A plate closes each end of a servo motor's magnet rotor, and is where the rotor gets balanced. Both ends use the same plate: 4000 a year.

- Shaft seat 25.05 across, steel; the plate must stay tight at 100 °C
- At the front it fills the 8 mm between the shaft's 33 mm collar and the core; at the rear the seat ends 8 mm behind the core
- Magnets next to it reach 50 across; the plate must not short their field
- A glass bandage, 50.1 inside, runs on over the plate's rim by 6 mm
- Balancing is done with putty of 2 g/cm³, which must not fly off at 2000 rpm; at least 30 g mm of correction in any direction

The plate lies right beside the magnets' ends, so it must be non-magnetic: 6061-T6, turned from bar. Its bore is 0.06 under the seat. Warmed by 80 K it outgrows the steel by 25 × 80 × 11e-6 = 0.022, so it stays tight.

The rim is 50 across, level with the magnets, so the bandage runs on without a step. Edges are chamfered 0.5.

Twelve 6 mm holes go right through on a 39 circle, and their walls hold the putty against centrifugal force. One full hole weighs 226 mm³ × 0.002 = 0.45 g. Six neighbours together act like 3.9 holes at radius 19.5, which gives 34 g mm. The holes leave 2.5 mm to the rim and 4 mm between each other.

CAD program (CadQuery, mm):

```python
"""End plate."""

import cadquery as cq

LEAD_IN = 0.5
MAGNET_T = 3
CORE_D = 44
CORE_BORE = 25
CORE_PRESS = 0.05
END_PLATE_T, END_PLATE_PRESS = 8, 0.06
BALANCE_CIRCLE, BALANCE_HOLES, BALANCE_D = 39, 12, 6  # with putty they correct up to 34 g mm in each end plate
MAGNET_D = CORE_D + 2 * MAGNET_T

CORE_SEAT_D = CORE_BORE + CORE_PRESS
END_PLATE_BORE = CORE_SEAT_D - END_PLATE_PRESS

plate = (
    cq.Workplane("XY")
    .circle(MAGNET_D / 2)
    .circle(END_PLATE_BORE / 2)
    .extrude(END_PLATE_T)
    .edges("%CIRCLE")
    .chamfer(LEAD_IN)
    .faces(">Z")
    .workplane(origin=(0, 0, 0))
    .polarArray(BALANCE_CIRCLE / 2, 0, 360, BALANCE_HOLES)
    .hole(BALANCE_D)
)

result = plate
```
